In a circuit breaker's spring-charging mechanism, this part stops the camshaft once the closing spring is charged, and tells a flag's feeler that it is; 20,000 a year are needed, for 8,000 operations on the first greasing. It turns with a shaft of 19.94 mm with flats 16.94 mm apart, filling 9.2 mm between a cam and a fixed bronze bush flange of 26 mm, on which 600 N presses it. With lengths from the cam, and angles counted with the rotation from one flat's normal, a latch face from 3.1 to 8.1 mm stops it at 29 mm radius and 127°, against 16 N m from the spring and the motor's rated 25 N m, while the feeler (tip radius 0.8 mm, from 0.5 to 2.9 mm) rides at 16.5 mm radius, may drop from 148°, must reach 13.8 mm at 121° and be back out at 115°.

The feeler needs a notch between 115° and 148°, and the latch needs a nose at almost the same angle. One flat profile cannot have both, so I stack two: a hub 3.1 mm thick with the notch, and an arm 6.1 mm thick above it with the nose. Pressed and sintered steel gives both levels, and the bore with its flats, in one stroke.

The nose is a 4 mm radius centred 28 mm from the axis. The latch's thrust passes 27.6 mm from the axis, so 41 N m puts 1.5 kN on it; the part is therefore hardened to 55 HRC. Under the notch at least 3 mm of wall remains round the bore.

The fillet between hub and arm is only 0.2 mm, so it begins 2.9 mm from the cam, just where the feeler ends. A fillet of 0.5 mm would begin at 2.6 mm, and the feeler's edge would ride on it, at 16.6 mm radius instead of 16.5 mm. The small one is strong enough, because the arm has its own length of flats on the shaft and passes little of the latch's load through this corner.

The bore is 20.06 mm with flats at 17.06 mm, which leaves 0.12 mm for distortion in hardening. The outer face is ground after hardening, because it sets the 9.2 mm length and rubs on the bush.

The part in CadQuery (millimetres):

```python
"""Stop arm. Its outer face is ground to length."""

from math import acos, atan2, cos, degrees, dist, hypot, radians, sin
import cadquery as cq


def polar(start, length, angle):
    return (start[0] + length * cos(radians(angle)), start[1] + length * sin(radians(angle)))


def heading(start, end):
    return degrees(atan2(end[1] - start[1], end[0] - start[0]))


def turned(point, pivot, angle):
    return polar(pivot, dist(pivot, point), heading(pivot, point) + angle)


PLAY = 0.06  # running fits, off the shaft
ROOT_R = 0.5  # inside corners of hardened pieces
HUB_ROOT_R = 0.2  # between hub and arm; a larger fillet would lift the feeler off the rim
PLATE_X = 41
CLOSE_LATCH_X = 33.4
CAM, CAM_X, CAM_T = (70, 112), 25.5, 4.8  # ground from plate of 5
CHARGED = 296
CAM_SEAT = (20, 17)
BUSH_FLANGE = 1.5
STOP_ARM_T = PLATE_X - BUSH_FLANGE - CAM_X - CAM_T
STOP_HUB, NOSE_ARM, NOSE_R, NOSE_ANGLE = 33, 28, 4, 55
CHARGE_FLAG = (114, 162)
CHARGE_SWING = 7
FEELER_R, FEELER_ANGLE, FEELER_STEP, FEELER_LIFTED = 0.8, 78, 290, 323  # turns at which the feeler leaves the stop arm's rim, and is back on it
FEELER = polar(CAM, STOP_HUB / 2 + FEELER_R, FEELER_ANGLE)


def outline(z, *circles):
    """A taut line, anticlockwise, round circles (centre, radius); a negative radius is hollow."""
    pairs = list(zip(circles, circles[1:] + circles[:1]))
    normals = [heading(a, b) - degrees(acos((ra - rb) / dist(a, b))) for (a, ra), (b, rb) in pairs]
    sketch = cq.Workplane("XY", origin=(0, 0, z)).moveTo(*polar(*circles[0], normals[0]))
    for (_, (b, rb)), normal, following in zip(pairs, normals, normals[1:] + normals[:1]):
        bend = (following - normal) % 360 if rb > 0 else -((normal - following) % 360)
        sketch = sketch.lineTo(*polar(b, rb, normal)).threePointArc(polar(b, rb, normal + bend / 2), polar(b, rb, following))
    return sketch.close()


def hardened_seat(d, flats, depth):
    """A hole with two flats, wider by what the quench may move it."""
    return (
        cq.Workplane("XY")
        .circle((d + PLAY) / 2)
        .extrude(depth)
        .intersect(cq.Workplane("XY").box(flats + PLAY, 2 * d, 4 * depth))
    )


def stop_hub(thickness):
    """The charge flag's feeler rides on its rim, and drops into the notch only once the cams are past their peak."""
    rim, dropped = STOP_HUB / 2, turned(turned(FEELER, CHARGE_FLAG, CHARGE_SWING), CAM, -CHARGED)
    floor, deepest = dist(CAM, dropped) - FEELER_R, heading(CAM, dropped)
    step, lifted = FEELER_ANGLE - FEELER_STEP, FEELER_ANGLE - FEELER_LIFTED
    return (
        cq.Workplane("XY")
        .moveTo(*polar((0, 0), rim, step))
        .threePointArc(polar((0, 0), rim, (step + lifted) / 2 + 180), polar((0, 0), rim, lifted))
        .lineTo(*polar((0, 0), floor, deepest - 4))
        .lineTo(*polar((0, 0), floor, step))
        .close()
        .extrude(thickness)
        .edges("|Z")
        .fillet(ROOT_R + 0.2)
    )


stock = 0

hub, length = CLOSE_LATCH_X - CAM_X - CAM_T, STOP_ARM_T + stock
nose = outline(
    hub,
    ((0, 0), STOP_HUB / 2 + 1),
    (polar((0, 0), NOSE_ARM, NOSE_ANGLE - CHARGED), NOSE_R),
    (polar((0, 0), 22, NOSE_ANGLE - CHARGED + 23), -4),
).extrude(length - hub)

arm = stop_hub(hub).union(nose)

# The inside corner where the hub meets the underside of the arm
arm = (
    arm.edges()
    .filter(lambda e: abs(e.Center().z - hub) < 0.01 and hypot(e.startPoint().x, e.startPoint().y) < STOP_HUB / 2 + 0.5)
    .fillet(HUB_ROOT_R)
)

result = arm.cut(hardened_seat(*CAM_SEAT, length))
```
